Top half of our toy robot's binocular-shaped head. Datum: the seam, above the neck; x forward.

- Lower shell: its rim follows two barrels 57 wide, axes 45.5 to each side, from x −44.5 to 35, and a bridge between them from −38.5. Its rebate runs 0.95 to 2.1 in from the outside, 1.7 deep, and ends in front at x 16.5. Screws of 2.3 mm come up 6.2 at (12.5, ±64.5) and (−33.5, ±60).
- Face plate: 1.8 thick, back at x 31; radius 26.25 round each barrel axis, 16.25 high between.
- Brow bands, cemented on: 6 wide, 1.1 thick, inner radius 25.95, at x 22.5.
- Ear caps: 25.6 across at x −17, with a 1.4 flange whose inner face is 66 from the middle.
- A 30 × 16 copper foil must feel a hand from above.

You may go 28.5 above the seam. The head must stand a 67 N pull. We need 100,000 a year.

With the seam on the barrels' axes, the shell is widest at its rim and leaves a two-plate mould without slides. It is ABS with a 2 mm wall. The bridge stays low, at 18.5, so that the barrels stand out; the foil sticks under it and senses through the 2 mm.

The face plate sits in a groove 2.6 wide. The lip in front overlaps it by about 1.5, so it needs no screws of its own. Each brow band lies in a recess 2.6 deep, and the wall steps inward behind it to keep its thickness. The band ends up below the barrel's surface, where nails hardly catch it.

Half holes of 12.9 radius close round the ear caps, with ribs 0.3 behind their flanges. A tongue 1.5 high enters the lower shell's rebate. Four gusseted bosses take the screws; 67 N upward at a barrel's front edge puts 67 × 68.5 / 46 ≈ 100 N on its front screw.

CAD program (FreeCAD, mm):

```python
"""Head upper shell."""

from math import radians, sqrt, tan

import FreeCAD as App
import Part
from FreeCAD import Vector

RIB = 1.4
DRAFT = 2
RIB_DRAFT = 0.6
LIP_HIGH, LIP_PLAY = 1.5, 0.1  # tongue and rebate along the seams
PILOT_D = 1.84
BOSS_D = 4.6
EYE_Y = 45.5
BARREL_R = 28.5
HEAD_WALL = 2
HEAD_FRONT, HEAD_BACK, DOME_R, DOME_BLEND = 35, -44.5, 45, 16
BRIDGE_BACK, BRIDGE_HALF, BRIDGE_EDGE = -38.5, 18.5, 2.5
BROW_X = 22.5
BROW_WIDE = 6
BROW_DEEP = 2.6
EAR_X = -17
EAR_R = 12.8
EAR_SEAT = 20.5
HEAD_SCREWS = [(x, s * y) for x, y in ((12.5, 64.5), (-33.5, 60)) for s in (-1, 1)]
FACE_X = 31
FACE_THICK = 1.8
FACE_LIP = 1.8


def lean(height, draft=DRAFT):
    """How far a drafted wall moves over that height."""
    return height * tan(radians(draft))


def drafted(x0, x1, y0, y1, z0, z1, draft=DRAFT):
    """A block with this rectangle at z0, narrowing by the draft up to z1; a negative draft widens it."""
    y0, y1 = sorted((y0, y1))
    d = lean(z1 - z0, draft)
    # a wedge narrows along Y, so it is drawn lying down and stood up
    wedge = Part.makeWedge(x0, z0, -y1, -y1 + d, x0 + d, x1, z1, -y0, -y0 - d, x1 - d)
    return wedge.rotated(Vector(0, 0, 0), Vector(1, 0, 0), 90)


def drafted_disc(r, x, y, z0, z1, draft=RIB_DRAFT):
    return Part.makeCone(r, r - lean(z1 - z0, draft), z1 - z0, Vector(x, y, z0))


def pilots(spots, mouth, end):
    """Cored pilots for tapping screws, with a lead-in."""
    cores = []
    for x, y in spots:
        cores.append(drafted_disc(PILOT_D / 2, x, y, mouth, end))
        cores.append(drafted_disc(PILOT_D / 2 + 0.4, x, y, mouth, mouth + 0.5, 45))
    return cores


def brow_section(inset=0):
    """The recess round a barrel, as points from wall to wall."""
    floor, half = BARREL_R - BROW_DEEP - inset, BROW_WIDE / 2 + 0.1 + inset
    flare = 0.4 + 1.5 * inset
    radius = BARREL_R - inset
    wide = half + flare * (radius - floor) / (BARREL_R + 1 - floor)
    return [
        Vector(BROW_X - wide, radius, 0),
        Vector(BROW_X - half, floor, 0),
        Vector(BROW_X + half, floor, 0),
        Vector(BROW_X + wide, radius, 0),
    ]


def domed(inset=0, brow=False):
    """Half section of a barrel along X: a straight wall, a blend, and a spherical cap with a radius of its own."""
    radius, cap, blend = BARREL_R - inset, DOME_R - inset, DOME_BLEND - inset
    end = HEAD_FRONT + 3
    cap_centre = Vector(HEAD_BACK + DOME_R, 0, 0)
    blend_centre = Vector(cap_centre.x - sqrt((cap - blend) ** 2 - (radius - blend) ** 2), radius - blend, 0)
    out = (blend_centre - cap_centre).normalize()

    tip = Vector(HEAD_BACK + inset, 0, 0)
    join = cap_centre + out * cap
    side = Vector(blend_centre.x, radius, 0)
    cap_middle = cap_centre + (out + Vector(-1, 0, 0)).normalize() * cap
    blend_middle = blend_centre + (out + Vector(0, 1, 0)).normalize() * blend

    points = [side]
    if brow:
        points += brow_section(inset)
    points += [Vector(end, radius, 0), Vector(end, 0, 0), tip]
    edges = [
        Part.Arc(tip, cap_middle, join).toShape(),
        Part.Arc(join, blend_middle, side).toShape(),
    ]
    return Part.Face(Part.Wire(edges + Part.makePolygon(points).Edges))


def head_body(inset=0, brow=False):
    """The upper halves of the two eye barrels, run on past the face, and the bridge between them."""
    barrel = domed(inset, brow).revolve(Vector(0, 0, 0), Vector(1, 0, 0), 180)
    left, right = [barrel.translated(Vector(0, s * EYE_Y, 0)) for s in (-1, 1)]
    top = BRIDGE_HALF - inset
    bridge = drafted(BRIDGE_BACK + inset, HEAD_FRONT + 8, 6 - EYE_Y, EYE_Y - 6, 0, top)
    edge = max(BRIDGE_EDGE - inset, 0)
    if edge:
        bridge = bridge.makeFillet(edge, [e for e in bridge.Edges if e.CenterOfMass.z > top - 0.01])
    return left.multiFuse([right, bridge]).removeSplitter()


def head_seam(inset):
    """The shells' rim, run on past the face, as deep as the tongue."""
    half = domed(inset).extrude(Vector(0, 0, -LIP_HIGH))
    side = half.fuse(half.mirror(Vector(0, 0, 0), Vector(0, 1, 0))).removeSplitter()
    left, right = [side.translated(Vector(0, s * EYE_Y, 0)) for s in (-1, 1)]
    back = BRIDGE_BACK + inset
    bridge = Part.makeBox(HEAD_FRONT + 3 - back, 2 * EYE_Y, LIP_HIGH, Vector(back, -EYE_Y, -LIP_HIGH))
    return left.multiFuse([right, bridge]).removeSplitter()


def tongue(wall, until):
    """A tongue that follows the shell's rim, between two insets of its outline."""
    band = head_seam((wall + LIP_PLAY) / 2).cut(head_seam(wall))
    reach = Part.makeBox(200 + until - 0.3, 400, LIP_HIGH, Vector(-200, -200, -LIP_HIGH))
    return band.common(reach).removeSplitter()


def slice_of_head(x0, x1):
    return drafted(x0, x1, -90, 90, 0, BARREL_R + 3, RIB_DRAFT)


def head_shell():
    """The skin less the room, the groove for the face plate, and the ear holes."""
    opening = head_body(HEAD_WALL + FACE_LIP).common(slice_of_head(FACE_X - 3, HEAD_FRONT + 2))
    groove = head_body(HEAD_WALL).common(slice_of_head(FACE_X - 0.4, FACE_X + FACE_THICK + 0.4))

    room = head_body(HEAD_WALL, True).common(slice_of_head(HEAD_BACK - 5, FACE_X - 0.4 - RIB + 0.3))
    standing = [drafted_disc(BOSS_D / 2, x, y, 0, BARREL_R, -RIB_DRAFT) for x, y in HEAD_SCREWS]
    for x, y in HEAD_SCREWS:  # gussets tie the bosses to the wall
        standing.append(drafted(x - 0.6, x + 0.6, y, 1.25 * y, 2.5, BARREL_R, -RIB_DRAFT))
    for x in (EAR_X - 5, EAR_X + 5):  # these ribs back the ear caps
        for s in (-1, 1):
            standing.append(
                drafted(x - 0.6, x + 0.6, s * (EYE_Y + EAR_SEAT - 5), s * (EYE_Y + EAR_SEAT - 0.3), 6, BARREL_R, -RIB_DRAFT)
            )
    for rib in standing:
        room = room.cut(rib)

    shell = head_body(brow=True).common(slice_of_head(HEAD_BACK - 5, HEAD_FRONT))
    for hollow in (room, opening, groove):
        shell = shell.cut(hollow)
    shell = shell.fuse(tongue(HEAD_WALL, BROW_X - BROW_WIDE)).removeSplitter()
    for s in (-1, 1):
        ear = Part.makeCylinder(
            EAR_R + 0.1,
            2 * (BARREL_R - 2 - EAR_SEAT),
            Vector(EAR_X, s * (EYE_Y + EAR_SEAT), 0),
            Vector(0, s, 0),
        )
        shell = shell.cut(ear)
    return shell


def make_head_upper():
    shell = head_shell()
    for core in pilots(HEAD_SCREWS, 0, 14):
        shell = shell.cut(core)
    return shell.removeSplitter()


result = make_head_upper()
Part.show(result)
```
